Two of these carry a prosthetic hand's wrist, one from each end of a metal cup, so we need 300 a year.

The cup's bore is 25 mm and its two end faces are 18.3 mm apart. An aluminium spindle of 21.92 mm turns inside. At one end the hand's flat face runs against the bush, at the other a steel washer of 29 mm. There are 1.2 mm between each of those faces and the cup.

The wearer turns the wrist with the other hand, and it must then stay put. A spring presses the whole stack together with 200 N, and each bush should give at least 0.25 N m of smooth friction, without grease. Outside diameter up to 29.6 mm.

The worst push on a fingertip loads the bush nearer the hand with about 860 N across the spindle, for a moment. Sweat and skin cream get in.

It must slide dry on aluminium and steel without sticking, and ignore sweat. Acetal does both, and is turned from rod.

A flange does the braking. It is 29 mm across and 1.2 mm thick, and rubs at a mean radius of 12.75 mm: 200 N x 0.2 x 12.75 mm = 0.51 N m, twice what is asked if the friction is as assumed. The spring's pressure on it is only 0.7 MPa, so it should wear slowly.

The sleeve is 6.5 mm long. The push gives 860 N / (22 x 6.5) mm² = 6 MPa, which acetal stands for a moment. Two sleeves fit in the cup with a gap between them, so they support the spindle far apart.

The outside is 25.09 mm, a press fit in the 25 mm bore. The soft wall passes that squeeze on, so the bore is turned to 22.09 mm and closes to about 22.0, which leaves 0.08 mm on the spindle. The leading end is bevelled for pressing.

The part in build123d (millimetres):

```python
"""Wrist bush."""

from build123d import *

SPINDLE_D = 22
WRIST_BUSH_OD, WRIST_BUSH_LENGTH, WRIST_BUSH_FLANGE, WRIST_BUSH_PRESS = 25, 6.5, (29, 1.2), 0.09


def flanged_bush(bore_d, outer_d, length, flange):
    """The flange lies under z = 0."""
    b, o, (f, t) = bore_d / 2, outer_d / 2, flange
    return [(b, -t), (f / 2, -t), (f / 2, 0), (o, 0), (o, length - 0.3), (o - 0.2, length), (b, length)]


def wrist_bush_profile():
    """Its bore closes by as much as it is pressed."""
    return flanged_bush(SPINDLE_D + WRIST_BUSH_PRESS, WRIST_BUSH_OD + WRIST_BUSH_PRESS, WRIST_BUSH_LENGTH, WRIST_BUSH_FLANGE)


profile = wrist_bush_profile()

with BuildPart() as part:
    with BuildSketch(Plane.XZ):
        Polygon(*profile, align=None)
    revolve(axis=Axis.Z)

result = part.part
```
